A warehouse robot's screen mast stands in front of the steel wall that has to carry it, and this part joins the two, 200 a year. People lean on the screen with 300 N, 868 mm above the underside of the robot's 8 mm top plate. From the wall's face and that underside: the wall has 9 mm holes 10 and 30 mm down, 120 mm either side of the middle, and a steel web stands out from it 135 mm either side. The mast's foot is held through the top plate by four M8 screws, 58 and 88 mm out, 59 mm either side. Two M6 screws from the top plate come down 16 mm out, 80 mm either side. Between the mast's screws, a camera 90 mm wide and a bundle of cables need free room.

The lean makes 300 x 0.868 = 260 N m, which has to turn a corner from the mast into the wall. A bent sheet bracket would flex at its bend and let the screen wobble, so I mill one piece from 6061 plate, 40 mm high.

Two arms reach 100 mm out under the mast's foot. They are 26 mm wide and stand 94 mm apart, which clears the camera by 2 mm a side. At 130 N m each they see 19 MPa at the root and about 25 MPa beside the threaded holes. The mast's M8 threads are 20 mm deep, the M6 ones 15.

At the wall the ends are 26 mm thick, and a 12 mm bar joins them behind the cables. A push from the reader's side presses the upper edge to the wall, and the lower bolts pull with about 130 N m / 33 mm = 3.9 kN each, well under an M8's preload. Inner corners have a 12 mm radius for a stout cutter.

The model, in CadQuery:

```python
"""Mast bridge. Bolted to the wall (the bulkhead) between its two webs; its arms reach under the mast's foot.

x points out from the wall and z up. The wall's face lies at x = 360, the top plate's underside at z = 333, the middle at y = 0.
"""

import cadquery as cq

COVER_T = 3
UPPER_TOP = 344
TOP_T = 8
TOP_Z = UPPER_TOP - COVER_T - TOP_T
MAST_BACK = 403
MAST_FRONT = 463
MAST_X = (MAST_BACK + MAST_FRONT) / 2
MAST_BOLTS = [(MAST_X + dx, y) for dx in (-15, 15) for y in (-59, 59)]
BULKHEAD_X = 360
FLANGE_X = 386
TOP_SCREWS = [(376, y) for y in (-160, -80, 80, 160)]
BRIDGE_Y, BRIDGE_H, BRIDGE_ARM, BRIDGE_BAR, BRIDGE_END = 131, 40, (47, 73), 12, 460  # carries the mast
BRIDGE_BOLTS = [(y, TOP_Z - z) for y in (-120, 120) for z in (10, 30)]
BRIDGE_SCREWS = [p for p in TOP_SCREWS if abs(p[1]) < BRIDGE_Y]
PITCH = {3: 0.5, 4: 0.7, 5: 0.8, 6: 1, 8: 1.25, 10: 1.5, 12: 1.75}
CLEAR = {3: 3.4, 4: 4.5, 5: 5.5, 6: 6.6, 8: 9, 10: 11}


def blind_threads(body, points, d, depth):
    """Tapped holes in the top, drilled four pitches deeper than their thread."""
    return (
        body.copyWorkplane(cq.Workplane("XY", origin=(0, 0, TOP_Z)))
        .pushPoints(points)
        .cboreHole(round(d - PITCH[d], 1), d, depth, depth + 4 * PITCH[d])
    )


BRIDGE_CORNER = 12


def bridge_outline():
    """The outline's corners as (x, y, radius)."""
    half = [
        (BULKHEAD_X, BRIDGE_Y, 2),
        (FLANGE_X, BRIDGE_Y, 3),
        (FLANGE_X, BRIDGE_ARM[1], BRIDGE_CORNER),
        (BRIDGE_END, BRIDGE_ARM[1], 4),
        (BRIDGE_END, BRIDGE_ARM[0], 4),
        (BULKHEAD_X + BRIDGE_BAR, BRIDGE_ARM[0], BRIDGE_CORNER),
    ]
    return half + [(x, -y, r) for x, y, r in reversed(half)]


corners = bridge_outline()
bridge = (
    cq.Workplane("XY", origin=(0, 0, TOP_Z))
    .polyline([(x, y) for x, y, _ in corners])
    .close()
    .extrude(-BRIDGE_H)
)
for x, y, radius in corners:
    upright = cq.selectors.NearestToPointSelector((x, y, TOP_Z - BRIDGE_H / 2))
    bridge = bridge.edges("|Z").edges(upright).fillet(radius)

bridge = (
    bridge.copyWorkplane(cq.Workplane("YZ", origin=(FLANGE_X, 0, 0)))
    .pushPoints(BRIDGE_BOLTS)
    .hole(CLEAR[8], FLANGE_X - BULKHEAD_X)
)
bridge = blind_threads(bridge, MAST_BOLTS, 8, 20)
bridge = blind_threads(bridge, BRIDGE_SCREWS, 6, 15)

result = bridge
```
